- Holds the ends of two sealing bands on an air cylinder's cap. Datum: the cap's top, and its edge at the barrel.
- Cap: 20 mm long, 43 wide, with a lengthwise channel 10 wide and 5.3 deep. Two M3 screws, 12 in and 8.75 each side.
- Steel band, 9 × 0.15 mm, 1 mm below the top. Its end is narrowed to 5.4 over the last 4 mm, and folded up 5.2 high. A level M4 screw pushes the fold outward: at the cylinder's left end against a stop 12.2 in, with up to 190 N; at the right end the fold stands 1.2 mm short of the stop, and the screw tensions the band with about 5 N.
- Plastic band in the channel, its top 2.7 mm below the cap's, pinned by an upright M4 dog screw 15.7 in.
- Both M4 screws run in square nuts, 7 × 7 × 2.2 mm.
- An M6 adjusting needle, 4.5 in and 9 aside, must be reachable by screwdriver but unable to come out.
- A load plate passes 10 mm above the cap.
- 3,000 a year.

So many small seats in one piece call for moulding, in PA6-GF30, stiff enough for the screw's push. It is 20 × 25 mm and 7.5 mm high, 2.5 mm under the passing load.

Everything opens up or down, so the mould needs no slides. The level screw would need a cross hole; it lies in an arch open below instead. Both nuts go in from below, between tapered ribs that bite a full 7 mm nut by 0.25 mm a side, so nuts and screws stay in the block during assembly. DIN 562 lets a nut be as small as 6.64 mm. Ribs with a bite of 0.15 mm would miss that one by 0.03 mm a side; these still grip it by 0.07 mm.

The steel band's fold comes up through a window with the stop behind it. It stands on a sill, and two rails hold the band down ahead of it with 0.1 mm of play. Without them the end could tip off its screw.

Cheeks under the block, 9.7 mm wide, locate it in the 10 mm channel. The hole over the needle narrows from 3.6 mm at the top to 3.44 mm: wide enough for a 3 mm screwdriver, too small for an M6 thread.

The part in FreeCAD (millimetres):

```python
"""Clamp block."""

import math

import FreeCAD as App
import Part
from FreeCAD import Vector

SIDE = 43
CAP = 20
RECESS_Z = 42
COVER_T = 0.15
TAB_W = 5.4
BED_W = 10
NEEDLE_AT = (4.5, 9)  # under the clamp block's small hole
CLAMP_SCREWS = [(12, -8.75), (12, 8.75)]
BLOCK_W, BLOCK_H, BLOCK_R, DRAFT = 25, 7.5, 0.8, 1
WINDOW_X, WINDOW_W, ANVIL_X, ANVIL_W = (6.4, 13.5), 8.4, 12.2, 5.2  # the outer band's left end is clamped against the anvil
BLOCK_SINK_D, BLOCK_SEAT_Z, BLOCK_CLEAR, KEYHOLE_D = 6.2, 4.3, 3.4, 3.6
GRUB_X, GRUB_CLEAR, GRUB_Z = 15.7, 4.3, 3  # upright screw on the inner band, level screw on the outer one
NUT_W, NUT_T, NUT_X, NUT_PLAY = 7, 2.2, 3.7, 0.3  # DIN 562 M4
CRUSH, CRUSH_R, CRUSH_X = 0.25, 0.6, (14.2, 17.6)  # ribs that the nuts are pressed in between; they hold the smallest too, 6.64 wide
CHEEK_X = 9
CHEEK_PLAY = 0.15
SILL_X, SILL_W, SILL_Z = (CHEEK_X, ANVIL_X - NUT_PLAY), TAB_W + 2 * NUT_PLAY, RECESS_Z - SIDE  # the outer band's fold stands on it, and so stays on its screw
RAIL_X, RAIL_PLAY = (0.5, WINDOW_X[0]), 0.1  # two rails hold the band down ahead of the fold
BLOCK_POCKETS = [(4.3, -8.3, 4.4, 4.4), (17.1, -8, 2.2, 5), (17.1, 8, 2.2, 5)]  # x, y, length, width
POCKET_DEEP = 5.3
CORE_DRAFT = 0.6


def bar(x1, x2, wide, z1, z2):
    """A box centred across Y."""
    return Part.makeBox(x2 - x1, wide, z2 - z1, Vector(x1, -wide / 2, z1))


def rounded(x, y, long, wide, r, z):
    """A rectangular wire with round corners, centred on (x, y)."""
    u, v = long / 2 - r, wide / 2 - r
    corners = [(u, v), (-u, v), (-u, -v), (u, -v)]
    arcs = [Part.makeCircle(r, Vector(x + a, y + b, z), Vector(0, 0, 1), 90 * i, 90 * i + 90) for i, (a, b) in enumerate(corners)]
    edges = []
    for i, arc in enumerate(arcs):
        edges += [arc, Part.makeLine(arc.Vertexes[-1].Point, arcs[(i + 1) % 4].Vertexes[0].Point)]
    return Part.Wire(edges)


def drafted(x, y, long, wide, r, high):
    """A rounded block on z = 0 that narrows upward by DRAFT."""
    d = high * math.tan(math.radians(DRAFT))
    return Part.makeLoft([rounded(x, y, long, wide, r, 0), rounded(x, y, long - 2 * d, wide - 2 * d, r - d, high)], True, True)


def block_openings():
    """What opens upward in the clamp block: window, counterbores and holes."""
    outlines = []
    for z in (0, BLOCK_H):
        d = z * math.tan(math.radians(CORE_DRAFT))
        left, right, front = WINDOW_X[0] - d, WINDOW_X[1] + d, ANVIL_X + d
        w, a = WINDOW_W / 2 + d, ANVIL_W / 2 - d
        points = [(left, -w), (right, -w), (right, -a), (front, -a), (front, a), (right, a), (right, w), (left, w), (left, -w)]
        outlines.append(Part.makePolygon([Vector(x, y, z) for x, y in points]))
    window = Part.makeLoft(outlines, True, True)
    holes = []
    for x, y in CLAMP_SCREWS:
        holes.append(Part.makeCone(BLOCK_CLEAR / 2, BLOCK_CLEAR / 2 + 0.05, BLOCK_SEAT_Z, Vector(x, y, 0)))
        holes.append(Part.makeCone(BLOCK_SINK_D / 2 - 0.05, BLOCK_SINK_D / 2, BLOCK_H - BLOCK_SEAT_Z, Vector(x, y, BLOCK_SEAT_Z)))
    for (x, y), d in ((NEEDLE_AT, KEYHOLE_D), ((GRUB_X, 0), GRUB_CLEAR)):
        holes.append(Part.makeCone(d / 2 - 0.08, d / 2, BLOCK_H, Vector(x, y, 0)))
    return [window] + holes


def block_hollows():
    """What opens downward in the clamp block: nut pocket, arch for the level grub screw, and coring."""
    outlines = []
    for z in (0, GRUB_Z + NUT_W / 2):
        d = z * math.tan(math.radians(CORE_DRAFT))
        u, v = (NUT_T + NUT_PLAY) / 2 - d, (NUT_W + NUT_PLAY) / 2 - d
        points = [(-u, -v), (u, -v), (u, v), (-u, v), (-u, -v)]
        outlines.append(Part.makePolygon([Vector(NUT_X + x, y, z) for x, y in points]))
    nut = Part.makeLoft(outlines, True, True)

    r = GRUB_CLEAR / 2
    foot_l, foot_r = Vector(0, -r - 0.05, 0), Vector(0, r + 0.05, 0)
    spring_l, spring_r = Vector(0, -r, GRUB_Z), Vector(0, r, GRUB_Z)
    arch = Part.Face(Part.Wire([
        Part.makeLine(foot_l, foot_r),
        Part.makeLine(foot_r, spring_r),
        Part.Arc(spring_r, Vector(0, 0, GRUB_Z + r), spring_l).toShape(),
        Part.makeLine(spring_l, foot_l),
    ])).extrude(Vector(WINDOW_X[0], 0, 0))

    pockets = [drafted(x, y, long, wide, 0.6, POCKET_DEEP) for x, y, long, wide in BLOCK_POCKETS]
    return [nut, arch] + pockets


block = drafted(CAP / 2, 0, CAP, BLOCK_W, BLOCK_R, BLOCK_H)
block = block.makeFillet(0.3, [e for e in block.Edges if e.CenterOfMass.z > BLOCK_H - 0.01])

# cheeks and apron: they locate the block in the cap, and frame the upright screw's nut; the outer band's end stands between them
cheeks = bar(CHEEK_X, CAP, BED_W - 2 * CHEEK_PLAY, -NUT_T, 0)
cheeks = cheeks.cut(bar(GRUB_X - NUT_W / 2, GRUB_X + NUT_W / 2, NUT_W + NUT_PLAY, -NUT_T, 0))
cheeks = cheeks.cut(bar(CHEEK_X - NUT_W / 2, CHEEK_X + NUT_W / 2, SILL_W, -NUT_T, 0))

# sill under the outer band's fold, and rails over its edges
sill = bar(SILL_X[0], SILL_X[1], SILL_W, -NUT_T, SILL_Z)
rail_z = SILL_Z + COVER_T + RAIL_PLAY
rails = bar(RAIL_X[0], RAIL_X[1], BED_W - 2 * CHEEK_PLAY, rail_z, 0)
rails = rails.cut(bar(0, CAP, NUT_W + NUT_PLAY, rail_z, 0))

block = block.multiFuse([cheeks, sill, rails]).removeSplitter()
for tool in block_openings() + block_hollows():
    block = block.cut(tool)

# crush ribs, tapered toward the way in: the nuts stay in the block, and with them their screws
crush_ribs = []
for ribs, mouth, deep in (([NUT_X], 0, GRUB_Z + NUT_W / 2), (CRUSH_X, -NUT_T, NUT_T)):
    for x in ribs:
        for side in (-1, 1):
            y = side * (NUT_W / 2 + CRUSH_R - CRUSH)
            crush_ribs.append(Part.makeCone(CRUSH_R - CRUSH - 0.05, CRUSH_R, deep, Vector(x, y, mouth)))

result = block.multiFuse(crush_ribs).removeSplitter()
Part.show(result)
```
